- Carries a sample pot in a turret and turns with it at 60 rpm during a measurement.
- Heights are from the bearing's top face.
- Bearing: thin section, 70 x 90 x 10 mm, with extra internal clearance. Its inner ring is 76 mm across at the top face; the outer ring stands still.
- Pot: 64 mm body, which a lift pushes up and out and lowers back in. Its 82 mm flange must rest at a height of 5 mm.
- Drive: a rubber tyre 3 mm wide, centred at 3.5 mm, presses on a rim of 90 mm diameter.
- Load: about 1 kg and the tyre's push. The lock's air load does not pass through it.
- Works in vacuum at 35 °C, without plating that could flake.
- Two in each instrument, 300 a year.

The pot must run true to the bearing, so bore and journal are turned in one chucking from stainless 303 hollow bar. No plating is needed.

The bore is 64.4 mm: 0.2 a side lets the pot drop back in without sticking. The journal is 70.01, only 0.01 tight, because a thin bearing ring stretches with its seat and loses clearance. Between them stays a 2.8 mm wall, enough for 1 kg.

A step 76 mm across and 0.5 high bears on the inner ring alone. The 90 mm rim above it therefore clears the standing outer ring by 0.5 mm.

The rim runs from 0.5 to 5 mm. It gives the tyre its track and the pot's flange its seat. A 1 mm chamfer at the top of the bore guides the pot home.

The model, in OpenSCAD:

```openscad
// Seat ring. The bearing's top face, from which the brief gives heights, lies at z = 19.

$fn = 360;

SNUG = 0.01;
TURRET_Z = [7, 19];
SEAT_BEARING = [70, 90, 10];
SEAT_BORE = 64.4;
SEAT_D = 90;
SEAT_TOP = 24;

function toward(p, q, distance) = p + (q - p) / norm(q - p) * distance;

// Revolves a half section given as [diameter, z], or [diameter, z, chamfer].
module turned(points) {
    n = len(points);
    corners = [for (q = points) [q[0] / 2, q[1]]];
    path = [
        for (i = [0 : n - 1])
            let (a = corners[(i + n - 1) % n], p = corners[i], b = corners[(i + 1) % n])
                each len(points[i]) > 2
                    ? [for (q = [a, b]) toward(p, q, points[i][2])]
                    : [p]
    ];
    rotate_extrude() polygon(path);
}

d = SEAT_BEARING[0] + SNUG;
top = TURRET_Z[1];

turned([
    [SEAT_BORE, top - SEAT_BEARING[2]],
    [d, top - SEAT_BEARING[2], 0.5],
    [d, top],
    [76, top],
    [76, top + 0.5],
    [SEAT_D, top + 0.5, 0.4],
    [SEAT_D, SEAT_TOP, 0.4],
    [SEAT_BORE, SEAT_TOP, 1]
]);
```
